- Quick-release plate under a cinema camera on a stabilised mount; it sets the camera's fore-and-aft balance.
- Datum: the floor of the saddle it slides on, z = 0; y along the lens axis.
- Saddle: 51 mm long, with jaws for the common 38 mm dovetail with 45° flanks. The jaws reach z = 7.
- The camera's flat base lies at z = 10. It has a 1/4-20 UNC socket, 7 mm deep.
- Tripod screw: 9.5 mm long under a head 9.5 mm across and 4 mm high. The head must not touch the saddle.
- Different lenses need the screw to move 70 mm along the plate, and the plate to slide in the saddle as well.
- Camera and lens 2.1 kg; 2 g on landing.
- Build rate: 20 a year.

A full 70 mm of screw travel sets the length. The plate is 90 mm long, so 4.75 mm of metal closes each end of the slot. It is milled from 6061-T6, which stays flat and takes the jaws' pressure on its edges.

The section follows the dovetail: 38 mm wide at the bottom with a 1.5 mm land, then a 45° flank that narrows it to 33 mm. That neck rises to 10 mm, so the camera clears the jaws by 3 mm.

The slot has two widths. The upper 5 mm are 6.6 mm wide and guide the screw's shank. The lower 5 mm are 10.5 mm wide and hide the 4 mm head, so the plate slides freely over the saddle. The 5 mm lip leaves 9.5 - 5 = 4.5 mm of thread in the camera, short of the socket's 7 mm bottom.

CAD program (FreeCAD, mm):

```python
"""Camera plate. Slides along y."""

import FreeCAD as App
import Part
from FreeCAD import Vector

SLED_W, SLED_T, SLED_Y, SLED_LIP, SLED_SLOT, DOVETAIL = 38, 10, (-30, 60), 5, 70, (1.5, 2.5)  # the dovetail's land and bevel
SLED_NECK = SLED_W / 2 - DOVETAIL[1]

edge = [(SLED_W / 2, 0), (SLED_W / 2, DOVETAIL[0]), (SLED_NECK, sum(DOVETAIL)), (SLED_NECK, SLED_T)]
points = [Vector(x, SLED_Y[0], z) for x, z in edge + [(-x, z) for x, z in edge[::-1]]]
plate = Part.Face(Part.makePolygon(points + points[:1])).extrude(Vector(0, SLED_Y[1] - SLED_Y[0], 0))

y0 = sum(SLED_Y) / 2 - SLED_SLOT / 2
y1 = y0 + SLED_SLOT
for width, depth in ((6.6, SLED_T), (10.5, SLED_T - SLED_LIP)):  # for the 1/4-20 tripod screw and its head
    r = width / 2
    slot = Part.Wire([
        Part.LineSegment(Vector(r, y0, 0), Vector(r, y1, 0)).toShape(),
        Part.Arc(Vector(r, y1, 0), Vector(0, y1 + r, 0), Vector(-r, y1, 0)).toShape(),
        Part.LineSegment(Vector(-r, y1, 0), Vector(-r, y0, 0)).toShape(),
        Part.Arc(Vector(-r, y0, 0), Vector(0, y0 - r, 0), Vector(r, y0, 0)).toShape(),
    ])
    plate = plate.cut(Part.Face(slot).extrude(Vector(0, 0, depth)))

result = plate
Part.show(result)
```
